We need a floor for one half of the front bay in a machine base. It carries two electrical panels on rails.

Datum: machine centre line x = 0, middle of the bay y = 0, top of the lower frame tubes z = 0.

- Cross tubes run along x, their inner faces at y = ±400, each 100 wide.
- Ties run along y at x = 0, 820 and 1,448, each 100 wide, tops also at z = 0.
- Legs stand on the cross tubes from |y| = 400 outward, at x up to 50 and from x = 1,298.
- The panel rails are steel tube with 3 mm walls, 580 long, centred at x = 355 and 995, from y = -98 to -58.

Each rail brings about 175 N. The other half of the bay is the mirror image and begins at x = 0. Dry indoor air. 80 a year.

The floor has to rest on tubes all round, pass four legs and carry two rails. A flat S235 sheet, laser-cut and welded to the frame, does that without a fold, except that its edge has no tube under it for 105 mm beside each outer leg.

It measures 1,390 x 880 mm, so it bears 40 mm on each cross tube and about 20 mm on the middle and outer ties. The corners are notched to clear the legs by 5 mm: 25 x 45 mm inboard, 127 x 45 mm outboard. Beside each outer leg the edge therefore stops 5 mm short of the cross tube and leaves an open slit of 5 x 105 mm; the corner there rests on the outer tie.

Thickness is 3 mm, the same as the rails' walls, which suits the weld. The larger field between tubes is 720 x 800 mm. Held at its edges, it bends about 0.0127 x 175 x 720² / 519,000 = 2.2 mm under one rail's load at the middle. Sheet of 1.5 mm has only an eighth of the bending stiffness.

The sheet is flat, so the same piece turned over serves the other half.

The model, in CadQuery:

```python
"""Front pan."""

import cadquery as cq

FRAME_W = 100
BAY = 900
PAN_T, PAN_X, PAN_NOTCHES = 3, (30, 1420), (55, 1293)


def pan(t):
    """A floor sheet about the middle of its bay and of its own thickness, notched for the legs; as it lies on the right, and turned over on the left. In the frame it sits t / 2 higher, its underside on the tubes at z = 0."""
    (x0, x1), (n0, n1), y, clear = PAN_X, PAN_NOTCHES, BAY / 2 - 10, (BAY - FRAME_W) / 2 - 5
    half = [(x0, clear), (n0, clear), (n0, y), (n1, y), (n1, clear), (x1, clear)]
    return (
        cq.Workplane("XY")
        .workplane(offset=-t / 2)
        .polyline([*half, *[(u, -v) for u, v in reversed(half)]])
        .close()
        .extrude(t)
        .edges("|Z")
        .fillet(2)
    )


result = pan(PAN_T)
```
